This is the turning body of a delivery robot's hub motor, which carries the tyre outside and the magnets inside. Measured outward from the tyre's middle plane, the tyre (bore 128, 46 wide) spans -23 to 23; the magnet ring, 112 outside on its own steel back, spans -9 to 15; the still windings reach 18.5; a 6002 bearing (32 x 9) sits at 21 to 30 on an axle that ends at 29.5; and a cover closes the inboard end at -23 with a 6 mm spigot of 111.94 and six M3 screws on a 120 circle. It takes 420 N over sills and 15 N m peak, runs over mopped floors, has a skirt 40 outboard, and is made 600 times a year.

Since the magnets bring their own steel back, the drum needn't carry flux and can be aluminium, turned from a sawn slug in two set-ups.

One bore of 112 takes both the cover's spigot and the magnet ring, which stops on a step to 106 at 15. The outside is 128 for the tyre, with a lip of 134 that stops it at 23. That leaves a wall of 8 mm, enough for six M3 threads, 8 deep, on the 120 circle.

The floor is 5 mm thick and starts at 21, so the windings clear it by 2.5. The bearing's outer ring turns with the wheel, so its seat is 31.98 for a press fit, against a shoulder of 26. A conical boss thickens the metal round the seat. Its end is closed, 2.5 thick and 2 mm beyond the axle's tip: no water gets in on that side, and no second seal is needed. The boss ends at 34, inside the skirt.

The model, in build123d:

```python
"""Hub drum."""

import math
from build123d import *

PITCH = {2.5: 0.45, 3: 0.5, 4: 0.7, 5: 0.8, 6: 1, 8: 1.25, 10: 1.5}
CORE = {2.5: 2.05, 3: 2.5, 4: 3.3, 5: 4.2, 6: 5, 8: 6.8, 10: 8.5}
LEAD = 0.5
TYRE_WIDTH = 46
RIM_D, RIM_Z, LIP_D, DRUM_FACE, DRUM_FLOOR = 128, TYRE_WIDTH / 2, 134, 26, 21
MAGNET_D = 112
STACK = (-9, 15)
OUTER_BEARING = (15, 32, 9, 20.4)
SEAT_PRESS = 0.02
COVER_CIRCLE, COVER_SCREWS, COVER_THREAD = 120, 6, 8
DRUM = [(MAGNET_D, -RIM_Z, 1), (RIM_D, -RIM_Z, 1), (RIM_D, RIM_Z), (LIP_D, RIM_Z), (LIP_D, DRUM_FACE, 1), (56, DRUM_FACE), (42, 34), (0, 34),
        (0, 31.5), (26, 31.5), (26, DRUM_FLOOR + OUTER_BEARING[2]), (OUTER_BEARING[1] - SEAT_PRESS, DRUM_FLOOR + OUTER_BEARING[2]),
        (OUTER_BEARING[1] - SEAT_PRESS, DRUM_FLOOR, LEAD), (106, DRUM_FLOOR), (106, STACK[1]), (MAGNET_D, STACK[1])]


def turned(outline):
    """Half section of a turned piece."""
    with BuildSketch(Plane.XZ) as section:
        Polygon(*[(p[0] / 2, p[1]) for p in outline], align=None)
        for d, z, size in (p for p in outline if len(p) == 3):
            chamfer(section.vertices().sort_by_distance((d / 2, z, 0))[0], size)
    return section.sketch


def drilled(d, depth, thread=0, thread_depth=0):
    """A blind hole down from z = 0 that ends in the drill's point, with its thread."""
    mouth = [(thread, 0), (thread, -thread_depth), (d, -thread_depth)] if thread else [(d, 0)]
    with BuildPart() as hole:
        revolve(turned([(0, 0), *mouth, (d, -depth), (0, -depth - d / 2 / math.tan(math.radians(59)))]), Axis.Z)
    return hole.part


def tapped(d, depth):
    return drilled(CORE[d], depth + 3 * PITCH[d], d, depth)


with BuildPart() as drum:
    revolve(turned(DRUM), Axis.Z)
    with Locations(Pos(0, 0, -RIM_Z) * Rot(180, 0, 0)), PolarLocations(COVER_CIRCLE / 2, COVER_SCREWS):
        add(tapped(3, COVER_THREAD), mode=Mode.SUBTRACT)

result = drum.part
```
